- A level member of the open four-post frame that holds a robot's control box above its load deck. It ties the frame's left and right sides together.
- Neighbours: at each end, the flat side of a 25 mm square steel tube. The two faces are parallel and 346 mm apart. The joint should be flush above and below. The two lower members also carry a light steel shelf, 110 mm wide and 2 mm thick, between their facing sides.
- The frame is coated after it is joined.
- Load: a hand pushes the frame's top sideways with 300 N. Four posts, 640 mm between their end joints, share it, and each passes its end moment into the cross member beside it: 24 N m at each end, bending it the same way round.
- Outdoors, with splashes.
- Three per robot, so 60 a year.

To lie flush with its neighbours the member is 25 mm high, so I take 25 × 25 mm square tube, sawn square to 346 mm and welded at both ends. S235 welds easily.

With a 1.5 mm wall and rounded corners the section modulus is 1,005 mm³. The end moment gives 24,000 / 1,005 = 24 MPa, far below yield, so a heavier wall would only add mass.

Both ends butt against flat tube walls, and the welds seal the inside. Heated air needs a way out during welding and when the coating is baked, so one wall has a 4 mm vent. It sits at mid-length, where the moments from the two ends cancel and the tube is least stressed. Mounted with that wall downward, the vent also drains.

The part in build123d (millimetres):

```python
"""Mast cross."""

from build123d import *

SIDES = (1, -1)  # the +x end, then the -x end
VENT = 4
MAST_TUBE = 25
MAST_WALL = 1.5
MAST_CORNER = 2
MAST_W = 396
MAST_CROSS_L = MAST_W - 2 * MAST_TUBE
CUT = Mode.SUBTRACT


def tube(size, wall, corner, length, mitred=False):
    """Square tube along X; a mitred one is longest at +y."""
    with BuildPart() as part:
        with BuildSketch(Plane.YZ):
            RectangleRounded(size, size, corner)
            RectangleRounded(size - 2 * wall, size - 2 * wall, corner - wall, mode=CUT)
        extrude(amount=length / 2, both=True)
        for s in SIDES if mitred else ():
            split(bisect_by=Plane((s * (length - size) / 2, 0, 0), z_dir=(s, -1, 0)), keep=Keep.BOTTOM)
    return part.part


size = MAST_TUBE
wall = MAST_WALL
corner = MAST_CORNER
length = MAST_CROSS_L

with BuildPart() as part:
    add(tube(size, wall, corner, length))
    with Locations((0, 0, size / 2)):
        Hole(VENT / 2, size / 2)

result = part.part
```
